This is the moving jaw of a clamp for two parallel bare aluminium conductors, 6.3 to 20.3 mm across in any pairing. The datum is its tilt axis, along y; z points away from the fixed jaw.

- A steel strip, hollow to 24.1 mm radius about the datum, presses on its back over 20.5° each side of centre with 36 to 54 kN. Each conductor takes half.
- With the jaw level, the largest conductors have their centres at x = ±16.5, z = -3.
- It tilts 29° each way around three fixed 10 mm bolts at x = 0, y = -30, 0 and 30.
- At full tilt it must miss the fixed jaw's rounded edge at x = 20.5, z = -4.4 on the low side.
- Lifted 9.5 mm from level, it must admit the largest conductor sideways over that edge, which is then at x = 20.2, z = -12.7 from the unlifted datum.

Strands must neither escape nor slip at 4 kN. It works outdoors, carries current, and is at most 105 mm long. Yearly need: 100,000.

Tilting round fixed bolts decides most of this shape. The back is an arch of 24 mm radius about the tilt axis, carried to 49° each side, about the strip's reach at full tilt. The bolts pass through slots of 21 x 11 mm at the throat. The slot ends fan out at 29°, so they lie along the bolt at the limit.

The slots leave about 53 mm of metal on the centre line. At 16 mm thick, 27 kN on a 16.5 mm lever gives 197 MPa; 14 mm would give 257, over the 240 MPa yield of 6061-T6.

Forging makes the slots, lips and teeth in one die. The grooves, of 11 mm radius, rise into lips that hold the strands in. The lips stop at 80°, so the die draws and the largest conductor still passes with about 0.5 mm to spare. The surface stays bare, to conduct. Fully tilted, the wall behind a groove may yield.

CAD program (CadQuery, mm):

```python
"""Cap, teeth up: z = 0 is its land between the grooves, z points towards the fixed jaw, and the tilt axis is at z = 8."""

from math import cos, radians, sin, sqrt, tan
import cadquery as cq

BOLTS, BOLT_PITCH = 3, 30
JAW_L, GROOVE_X = 91, 16.5
TEETH, TOOTH_PITCH = 58, 1.5
TOOTH_DEPTH = 0.5
DRAFT, EDGE_R = 5, 0.8
SEAM_W, SEAM_H = 1.6, 0.2  # what trimming leaves of the flash
CAP_LAND_W, CAP_STEP_SLOPE, CAP_STEP_R, CAP_DRAFT = 21, 30, 0.9, 3
CAP_GROOVE_R, CAP_GROOVE_FLOOR = 11, 0.8
LIP_R, LIP_ANGLE = 1.4, 80
CAP_T = 16
ARCH_R, ARCH_ANGLE = 24, 49  # the strip's seat; rocking about its centre keeps the groove over the thicker conductor
CREASE_R, SHOULDER_SLOPE, SHOULDER_R = 3, 20, 12  # full shoulders over the grooves
SLOT_L, SLOT_W, SLOT_RIM, SLOT_RIM_SLOPE = 21, 11, 0.6, 20
ROCK = 29  # degrees: conductors of 20.3 and 6.3 mm are met at 24.5, and the thinner may bed 2.4 mm more; the slots' ends fan out as far
CAP_GROOVE_Z = CAP_GROOVE_FLOOR + CAP_GROOVE_R
LIP_X = GROOVE_X + (CAP_GROOVE_R + LIP_R) * sin(radians(LIP_ANGLE))
LIP_Z = CAP_GROOVE_Z - (CAP_GROOVE_R + LIP_R) * cos(radians(LIP_ANGLE))
LIP_PARTING = LIP_Z - SEAM_W / 2


def polar(centre, r, angle):
    """The point at an angle on a circle."""
    return centre[0] + r * cos(radians(angle)), centre[1] + r * sin(radians(angle))


def tooth_gaps(groove_r, axis_z):
    """The right-angled vees between the cross teeth of both grooves."""
    vee = 1.2 * TOOTH_DEPTH
    ring = (
        cq.Workplane("XY")
        .moveTo(groove_r + TOOTH_DEPTH - vee, 0)
        .polygon(4, 2 * vee)
        .revolve(180, (0, 0, 0), (0, 1, 0))
        .val()
    )
    return (
        cq.Workplane("XY", origin=(0, 0, axis_z))
        .rarray(2 * GROOVE_X, TOOTH_PITCH, 2, TEETH)
        .eachpoint(lambda loc: ring.moved(loc), True)
    )


# A slot: narrowest just under the land, with a bevelled rim
rim = (
    cq.Workplane("XY", origin=(0, 0, -SLOT_RIM))
    .slot2D(SLOT_L, SLOT_W)
    .extrude(5 * SLOT_RIM, taper=-SLOT_RIM_SLOPE)
)
slot = (
    cq.Workplane("XY", origin=(0, 0, -SLOT_RIM))
    .slot2D(SLOT_L, SLOT_W)
    .workplane(offset=-CAP_T)
    .slot2D(SLOT_L + 2 * CAP_T * tan(radians(ROCK)), SLOT_W + 2 * CAP_T * tan(radians(CAP_DRAFT)))
    .loft(ruled=True)
    .union(rim)
)

# Half the section: arch, crease, shoulder, lip, groove, step and land
arch_centre = (0, ARCH_R - CAP_T)
arch_end = polar(arch_centre, ARCH_R, ARCH_ANGLE - 90)
crease_centre = polar(arch_centre, ARCH_R + CREASE_R, ARCH_ANGLE - 90)
crease_end = polar(crease_centre, CREASE_R, SHOULDER_SLOPE + 90)
lip_start = polar((LIP_X, LIP_Z), LIP_R, -DRAFT)
lip_end = polar((LIP_X, LIP_Z), LIP_R, 90 + LIP_ANGLE)

# The shoulder runs out to the drafted side
rise, lean = tan(radians(SHOULDER_SLOPE)), tan(radians(DRAFT))
run = (lip_start[0] - crease_end[0] - lean * (lip_start[1] - crease_end[1])) / (1 - lean * rise)
shoulder = (crease_end[0] + run, crease_end[1] + rise * run)

# The step runs up to the groove
step_start = (CAP_LAND_W / 2, 0)
step_x, step_z = sin(radians(CAP_STEP_SLOPE)), cos(radians(CAP_STEP_SLOPE))
to_axis = GROOVE_X - CAP_LAND_W / 2
along = to_axis * step_x + CAP_GROOVE_Z * step_z
across = to_axis * step_z - CAP_GROOVE_Z * step_x
step_l = along - sqrt(CAP_GROOVE_R**2 - across**2)
step_end = (step_start[0] + step_l * step_x, step_l * step_z)

half = (
    cq.Workplane("XZ", origin=(0, JAW_L, 0))
    .moveTo(0, -CAP_T)
    .threePointArc(polar(arch_centre, ARCH_R, ARCH_ANGLE / 2 - 90), arch_end)
    .tangentArcPoint(crease_end, relative=False)
    .lineTo(*shoulder)
    .lineTo(*lip_start)
    .tangentArcPoint(lip_end, relative=False)
    .threePointArc((GROOVE_X, CAP_GROOVE_FLOOR), step_end)
    .lineTo(*step_start)
    .lineTo(0, 0)
    .close()
    .extrude(2 * JAW_L)
    .edges(cq.selectors.NearestToPointSelector((shoulder[0], 0, shoulder[1])))
    .fillet(SHOULDER_R)
    .edges(
        cq.selectors.NearestToPointSelector((step_start[0], 0, step_start[1]))
        + cq.selectors.NearestToPointSelector((step_end[0], 0, step_end[1]))
    )
    .fillet(CAP_STEP_R)
)
cap = half.mirror("YZ", union=True)

# Drafted, rounded ends, and teeth
top, bottom = 2 * CAP_T, -2 * CAP_T
top_y = JAW_L / 2 + (top - LIP_Z) * tan(radians(CAP_DRAFT))
bottom_y = JAW_L / 2 + (bottom - LIP_Z) * tan(radians(CAP_DRAFT))
ends = (
    cq.Workplane("YZ", origin=(-JAW_L, 0, 0))
    .polyline([(-bottom_y, bottom), (bottom_y, bottom), (top_y, top), (-top_y, top)])
    .close()
    .extrude(2 * JAW_L)
)
cap = cap.intersect(ends).faces("<Y or >Y").edges().fillet(EDGE_R)
cap = cap.cut(tooth_gaps(CAP_GROOVE_R, CAP_GROOVE_Z))

# Flash seam along each lip
seams = (
    cq.Workplane("XY", origin=(0, 0, LIP_PARTING))
    .pushPoints([(-LIP_X - LIP_R, 0), (LIP_X + LIP_R, 0)])
    .box(2 * SEAM_H, JAW_L - 3 * EDGE_R, SEAM_W, combine=False)
)
cap = cap.union(seams)

# Cross slots, which let the cap rock on unequal conductors
slots = (
    cq.Workplane("XY")
    .rarray(1, BOLT_PITCH, 1, BOLTS)
    .eachpoint(lambda loc: slot.val().moved(loc), True)
)
cap = cap.cut(slots)

result = cap
```
